The parking legs of a plate lifter are 50 mm square tubes that are pushed up from below into sleeves 60 outside and 52 inside, and each then needs a top end, 400 a year, that carries its handle and keeps the leg, about 4 kg, from dropping through. Measured from the leg's middle, a plug in its end offers two M10 threads at 10.5 to either side, for screws with 20 mm washers, and the handle is a 14 mm round bar that lies crosswise, with its axis 75 out. An operator may pull on that bar with 300 N.

The leg enters its sleeve from below, so whatever stops it at the top must go on afterwards. One flat plate, screwed on, closes the leg, catches on the sleeve and reaches out to the handle. It is cut by laser from 6 mm S235 with both screw holes.

Its width is 60, the same as the sleeve's outside, so it lands on the sleeve's walls and can't slip into the 52 mm opening. On the handle's side it runs out to 68, where its edge meets the 14 mm bar and can be welded to it. The far edge ends at 30, flush with the sleeve, with corners rounded 3.

The pull bends it most across the screw holes, where 38 mm of width remain: 300 N × 75 mm / 228 mm³ = 99 MPa, under half of yield. The holes are 11 for M10.

CAD program (build123d, mm):

```python
"""Leg cap."""

from build123d import *

CLEARANCE = {3: 3.4, 4: 4.5, 5: 5.5, 6: 6.6, 8: 9, 10: 11, 18: 19, 20: 21}
SLEEVE = 60
LEG_CAP_T = 6
LEG_END_R = 3
LEG_SCREW_X = 10.5
GRIP_OUT = 75
GRIP_D = 14


def holes(d, places, plane=Plane.XY):
    with BuildSketch(plane) as pattern:
        with Locations(*places):
            Circle(d / 2)
    return pattern.sketch


with BuildPart() as cap:
    with BuildSketch() as outline:
        with Locations((0, SLEEVE / 2)):
            Rectangle(SLEEVE, SLEEVE / 2 + GRIP_OUT - GRIP_D / 2, align=(Align.CENTER, Align.MAX))
        fillet(outline.vertices().group_by(Axis.Y)[-1], LEG_END_R)
    extrude(amount=LEG_CAP_T)
    extrude(holes(CLEARANCE[10], [(-LEG_SCREW_X, 0), (LEG_SCREW_X, 0)]), LEG_CAP_T, mode=Mode.SUBTRACT)

result = cap.part
```
